At the top of a damper in a prosthetic knee, a loose rod guide must be kept in the cylinder against 185 bar, which pushes it out with 7.6 kN; the same part has to wipe dirt off the moving rod. Measured from the cylinder's 30 mm square end face, the M27 x 1 thread runs 8 mm down and the guide's top lies 7 mm down. An open recess in that top, 18 mm across, holds the rod's U-cup seal, which the nut must back against the oil. The rod is 10 mm thick, wiped by a 9.5 x 1.5 mm O-ring, and at full bend its thicker end comes down to 6.5 mm above the face, while the thigh socket sweeps close past the outer edge. It works in splashed water and is opened for service with a spanner; 4,000 a year.

Only 6.5 mm is free above the cylinder at full bend, so the nut stands 5 mm high. A 29 mm flange, 1.5 mm thick, tightens on the cylinder's end face. The threaded part stops 0.04 mm short of the guide, so tightening never squeezes it; the oil lifts the guide against the nut instead.

About 4.7 mm of full thread carries the load: 7,600 / (π × 26 × 4.7 × 0.5) = 40 MPa of shear, little for 7075-T6. That alloy also saves weight against steel. Bare 7075 pits in splashed water, though, so the nut is anodised, 10 µm thick, and sealed in hot water. Up to half of the coating grows outward, which adds 4 × 5 = 20 µm to the thread's pitch diameter; cut to 6g, the thread has 26 µm to spare for it.

Above the flange a 22 mm neck has two flats, 19 mm apart, for the spanner. Inside it a groove 12.5 mm across and 2 mm wide holds the wiper ring. The bore is 10.3 mm, so the rod runs on its guide and not on the nut, yet the gap of 0.15 mm round the rod is too narrow for the seal to be pressed out through it. A 0.7 mm chamfer on the flange gives the socket room.

Everything but the flats is round, so the nut is turned, then milled, and anodised last.

The model, in build123d:

```python
"""Gland nut, which holds the rod guide (the gland). z runs up along the rod; the cylinder's end face lies at z = 131.5."""

from build123d import *

LEAD_IN = 0.4
BODY_TOP = 131.5
ROD_D = 10
GLAND_TOP = 124.5
GLAND_THREAD = 27  # M27 x 1, cut to 6g before the nut is anodised
NUT_TOP = 136.5
NUT_D = 29
NUT_FLATS = 19
NUT_FLANGE = 1.5
NUT_NECK = 22
WIPER_Z = 133.5
FINE_GROOVE_W = 2
FINE_GROOVE_DEEP = 1.25
RUNNING = 0.04
UP = Align.CENTER, Align.CENTER, Align.MIN


def boss(d, start, end, mode=Mode.ADD):
    """A round feature along z, at each place in force."""
    with Locations((0, 0, min(start, end))):
        Cylinder(d / 2, abs(end - start), align=UP, mode=mode)


def bore(d, start, end):
    boss(d, start, end, Mode.SUBTRACT)


def groove(root, middle, width):
    place = Plane.XY.offset(middle - width / 2)
    add(Solid.make_cylinder(root / 2 + 6, width, place) - Solid.make_cylinder(root / 2, width, place), mode=Mode.SUBTRACT)


def lead_in(*rims, size=LEAD_IN):
    """Chamfers the round edges given as (diameter, z)."""
    circles = edges().filter_by(GeomType.CIRCLE)
    chamfer([e for e in circles if any(abs(e.radius - d / 2) + (e.arc_center - Vector(0, 0, z)).length < 1e-4 for d, z in rims)], size)


with BuildPart() as nut:
    boss(NUT_NECK, BODY_TOP, NUT_TOP)
    Box(NUT_FLATS, 40, 2 * NUT_TOP, mode=Mode.INTERSECT)
    boss(NUT_D, BODY_TOP, BODY_TOP + NUT_FLANGE)  # tightens on the body's end, not on the gland
    boss(GLAND_THREAD, GLAND_TOP + RUNNING, BODY_TOP)
    groove(GLAND_THREAD - 1.5, BODY_TOP - 0.8, 1.6)
    bore(ROD_D + 0.3, GLAND_TOP, NUT_TOP)
    bore(ROD_D + 2 * FINE_GROOVE_DEEP, WIPER_Z - FINE_GROOVE_W / 2, WIPER_Z + FINE_GROOVE_W / 2)
    lead_in((GLAND_THREAD, GLAND_TOP + RUNNING), (NUT_D, BODY_TOP + NUT_FLANGE), size=0.7)  # the socket passes the flange at full bend

result = nut.part
```
